A child must mount this toy car's motor so that its gears mesh without adjustment. Design the mount, 20,000 a year.

Datum: the centre of the rear axle's bearing holes. The motor shaft lies across the car, 15.1 mm above it. The motor is 24.4 mm across, with a 6.2 x 1.5 mm boss on its face and six M1.6 threads, 2.5 mm deep, evenly spaced on a 17 mm circle. Its stall torque is 1.7 mN m.

The deck is 3 mm thick, top face at 19.5 mm. Its bay is 25.6 mm long, centred over the axle, with end notches 2.95 mm wide that reach 29.8 mm overall. The gear's 5.5 mm hub turns on the axle below the mount. The pinion starts 5 mm from the motor's face. Two 1 mm leads cross the deck 18.5 mm ahead of the axle and need holding. No glue; dry use.

Gear centres come from two fits here, one on the motor and one in the deck. I laser-cut both in one 3 mm plywood plate, so no adjustment comes between them.

The motor's boss enters a 6.5 mm hole with three flats on a 6.1 mm circle. The flats crush slightly on the 6.2 mm boss and centre it. Two 2.2 mm holes leave the M1.6 screws loose, so they cannot pull the motor aside. Through 3 mm of plate, a 5 mm screw enters the motor's face by 2 mm.

The plate is 30 mm wide, 0.2 mm over the deck's notches, and goes down until its shoulders meet the deck. That sets the height. Its lower edge stops 11 mm below the shaft, which leaves over 1 mm above the gear's hub.

The front shoulder is 7 mm long, against 3 mm at the rear, to reach the leads. A notch 2.4 mm wide and 0.8 mm high squeezes them on the deck, so a pull does not reach the solder.

The model, in build123d:

```python
"""Motor plate.

The origin is in the middle of the plate's thickness, on the deck's top face, 19.5 mm straight above the centre of the axle's bearing holes.
x runs to the car's tail, y up, z across the car toward the motor.
"""

from build123d import *

T = 3  # the plate's thickness, as gauged on each batch, 2.7 to 3.3; the deck's notches are cut 0.05 narrower
WHEEL_D = 37
AXLE_Z = WHEEL_D / 2
AXLE_D = 2
BEARING_D = 2.2  # the axles run in the bare wood
DECK_Z = 38
MODULE = 0.5
PINION_TEETH = 12
GEAR_TEETH = 48
MOTOR_PCD = 17
PILOT_D, PILOT_GRIP_D = 6.5, 6.1  # three flats in this hole centre the boss and fix the mesh; nothing is set by hand
SCREW_HOLE_D = 2.2  # the screws only keep the boss in its hole, and are run down until their heads touch
AXLE_RISE = (BEARING_D - AXLE_D) / 2  # the car's weight lifts the axle in its holes: centres are 15 on the floor, 15.2 in the air
MOTOR_Z = AXLE_Z + AXLE_RISE + MODULE * (PINION_TEETH + GEAR_TEETH) / 2
PLATE_W, PLATE_SHOULDER, PLATE_H, PLATE_FOOT = 30, 3, 9, 11
PLATE_NIB, LEAD_NOTCH_W, LEAD_NOTCH_H = 7, 2.4, 0.8  # the plate's front shoulder presses the leads on the deck


def outline(corners):
    """A face through corners (x, y) or (x, y, radius)."""
    with BuildSketch() as sketch:
        with BuildLine():
            Polyline([c[:2] for c in corners], close=True)
        make_face()
        for x, y, radius in (c for c in corners if len(c) == 3):
            fillet(sketch.vertices().sort_by_distance((x, y, 0))[0], radius)
    return sketch.sketch


FROM_LEFT = (Align.MIN, Align.CENTER)

half, motor = PLATE_W / 2, MOTOR_Z - DECK_Z
with BuildPart() as plate:
    with BuildSketch():
        add(outline([(-half, motor - PLATE_FOOT, 6), (half, motor - PLATE_FOOT, 6), (half, 0), (half + PLATE_SHOULDER, 0), (half + PLATE_SHOULDER, PLATE_H, 5),
                     (-half - PLATE_NIB, PLATE_H, 5), (-half - PLATE_NIB, 0), (-half, 0)]))
        with Locations((-half - PLATE_NIB / 2, 0)):
            RectangleRounded(LEAD_NOTCH_W, 2 * LEAD_NOTCH_H, 0.3, mode=Mode.SUBTRACT)
        with Locations((0, motor)):
            Circle(PILOT_D / 2, mode=Mode.SUBTRACT)  # for the RF-300's bearing boss
            with PolarLocations(PILOT_GRIP_D / 2, 3, start_angle=-90):
                Rectangle(1, PILOT_D / 2, align=FROM_LEFT)
            with PolarLocations(MOTOR_PCD / 2, 2):
                Circle(SCREW_HOLE_D / 2, mode=Mode.SUBTRACT)
    extrude(amount=T / 2, both=True)

result = plate.part
```
